Inside a sealed drone pod, a speed controller of 15 × 9.5 × 28 mm must be held and cooled by the flat inner face of an aluminium motor seat, a ring 31.9 mm across round a 16 mm cup of resin. Counting from the motor's axis and that face, the seat has M2.5 threads at x ±11, y −1.5, and four motor screws on a 25 mm circle at 45°, on seals 6.35 mm across; a plug of 11.5 × 5.3 mm, centred at y −1.5, stands 5.5 mm out of the face and takes a nose on the controller, whose body starts 6 mm from the face with its flat back at y 4. The pod is 33.2 mm square inside, with 43 mm of length for this drive, and 160 are needed a year. On one side, from 28 mm off the face on, the arm's socket juts into this room along x, to 10.5 mm from the axis.

One flat face has to lie on the seat and another on the controller's back, at a right angle, so a bent strip does the job. It is laser-cut from 1.5 mm 5052, which conducts well and takes the 1.5 mm bend radius.

The upright is 20 mm wide and 34 mm high, and covers the controller's whole back at y 4. It can't be much wider: its edge, 10 mm from the axis, passes the arm's socket with 0.5 mm to spare. Its far side lies at 5.5 mm, just inside the motor screws' seals, which begin at 5.66 mm. The foot ends at y −5.25 for the same reason. It is 30 mm long, to reach both threads.

A slot 12.5 mm wide lets the plug through. It runs on through the bend, so the foot becomes two tabs, each with its own screw. Heat passes the bend through the 2 × 3.75 mm of sheet that remains. The controller comes off its plug together with the spreader once two screws are out.

CAD program (CadQuery, mm):

```python
"""Heat spreader. Its foot lies on z = 0; the speed controller is bonded to the upright."""

import cadquery as cq

M25_CLOSE = 2.7
SPREADER_HOLES = [(-11, -1.5), (11, -1.5)]
SHEET_T, BEND_R = 1.5, 1.5
SPREADER_FOOT_L, SPREADER_FOOT_Y = 30, -5.25
SPREADER_W, SPREADER_Y, SPREADER_H, SPREADER_CORNER = 20, 4, 34, 2
SPREADER_SLOT = 12.5  # passes the phase plug, and runs on through the bend

bend_y, bend_z = SPREADER_Y - BEND_R, SHEET_T + BEND_R

foot = (
    cq.Workplane("XY", origin=(0, SPREADER_FOOT_Y, 0))
    .box(SPREADER_FOOT_L, bend_y - SPREADER_FOOT_Y, SHEET_T, centered=(True, False, False))
    .edges("|Z")
    .fillet(SPREADER_CORNER)
    .faces(">Z")
    .workplane(origin=(0, 0, 0))
    .pushPoints(SPREADER_HOLES)
    .hole(M25_CLOSE)
)

# the bend and the upright, with a short lap into the foot
upright = (
    cq.Workplane("YZ")
    .moveTo(0, 0)
    .lineTo(bend_y, 0)
    .tangentArcPoint((SPREADER_Y + SHEET_T, bend_z), relative=False)
    .lineTo(SPREADER_Y + SHEET_T, SPREADER_H)
    .lineTo(SPREADER_Y, SPREADER_H)
    .lineTo(SPREADER_Y, bend_z)
    .tangentArcPoint((bend_y, SHEET_T), relative=False)
    .lineTo(0, SHEET_T)
    .close()
    .extrude(SPREADER_W / 2, both=True)
    .edges("|Y and >Z")
    .fillet(SPREADER_CORNER)
)

slot = cq.Workplane("XY").box(SPREADER_SLOT, SPREADER_FOOT_L, bend_z, centered=(True, True, False))

result = foot.union(upright).cut(slot)
```
